At the foot of a book scanner's sliding column stands an upright plate that carries the camera, and a level brace under the foot must keep this plate square to the column. Take the plate's rear face, at mid-width, as datum. The column's foot lies on top of the brace; it is 18 mm thick, has a downward tab 30 mm long centred 91 mm behind the datum, and takes an M6 screw from below at 51 mm. The plate is 9 mm thick, with two level slots of 36.3 x 9.3 mm centred 72 mm either side of the middle. An M6 screw through the plate into the column, 43 mm above the brace, draws the plate back against the foot, so that it can't slide off the brace. A camera of 10 N hangs 58 mm ahead of the datum, and hands knock it sideways now and then. We build 20 a year for dry indoor use.

The camera's steady moment is only 10 x 0.058 = 0.58 N m, so width matters more than strength: the farther apart the plate is held, the less it swings when knocked. I cut the brace from 9 mm plywood by laser, which fits the plate's slots without further work.

Two 36 mm tabs, with small lead-in chamfers, pass through the plate 72 mm either side of the middle. The front is 200 mm wide, which leaves 10 mm beyond each tab, and stays so for 15 mm. From there the sides run in to a 44 mm tail, 125 mm behind the plate, because the column needs support only along its own thickness.

A slot of 30.3 x 18.7 mm takes the column's tab and leaves 19 mm of wood behind it. One 6.6 mm hole takes the screw that draws brace and column together.

The model, in build123d:

```python
"""Gusset."""

from build123d import *

T = 9  # beech-faced plywood, left bare; T is the sheet as measured, and the slots follow it
PLAY = 0.3  # of a tab in its slot: EN 315 lets a sheet stray so far from its mean
PAIR = 2 * T + PLAY + 0.1  # a tab of two layers, with the second one's play and the glue line
LEAD_IN = 1
M6_HOLE = 6.6
FOOT_TAB = 30
FOOT_TAB_X = -150
FOOT_SCREW = -110
MOUNT_X = -59  # back of the camera plate
GUSSET_W, GUSSET_TAIL, GUSSET_L, GUSSET_TAB, GUSSET_TAB_Y = 200, 44, 125, 36, 72


def mirrored(edge):
    """A whole outline from its right half, given upward."""
    return [*edge, *((-u, v) for u, v in reversed(edge))]


def tabs(places, w, h):
    """Adds tabs, each half inside its plate, with a lead-in."""
    u, v = w / 2, h / 2
    with Locations(*places):
        Polygon(*mirrored([(u - LEAD_IN, -v), (u, LEAD_IN - v), (u, v - LEAD_IN), (u - LEAD_IN, v)]), align=None)


def slots(places, w, h):
    """Cuts the slots for tabs of w x h."""
    with Locations(*places):
        Rectangle(w + PLAY, h + PLAY, mode=Mode.SUBTRACT)


def holes(places, d=M6_HOLE):
    with Locations(*places):
        Circle(d / 2, mode=Mode.SUBTRACT)


with BuildPart() as gusset:
    with BuildSketch():
        Polygon((MOUNT_X, -GUSSET_W / 2), (MOUNT_X, GUSSET_W / 2), (MOUNT_X - 15, GUSSET_W / 2), (MOUNT_X - GUSSET_L, GUSSET_TAIL / 2),
                (MOUNT_X - GUSSET_L, -GUSSET_TAIL / 2), (MOUNT_X - 15, -GUSSET_W / 2), align=None)
        tabs([(MOUNT_X, -GUSSET_TAB_Y), (MOUNT_X, GUSSET_TAB_Y)], 2 * T, GUSSET_TAB)
        slots([(FOOT_TAB_X, 0)], FOOT_TAB, PAIR)
        holes([(FOOT_SCREW, 0)])
    extrude(amount=T)

result = gusset.part
```
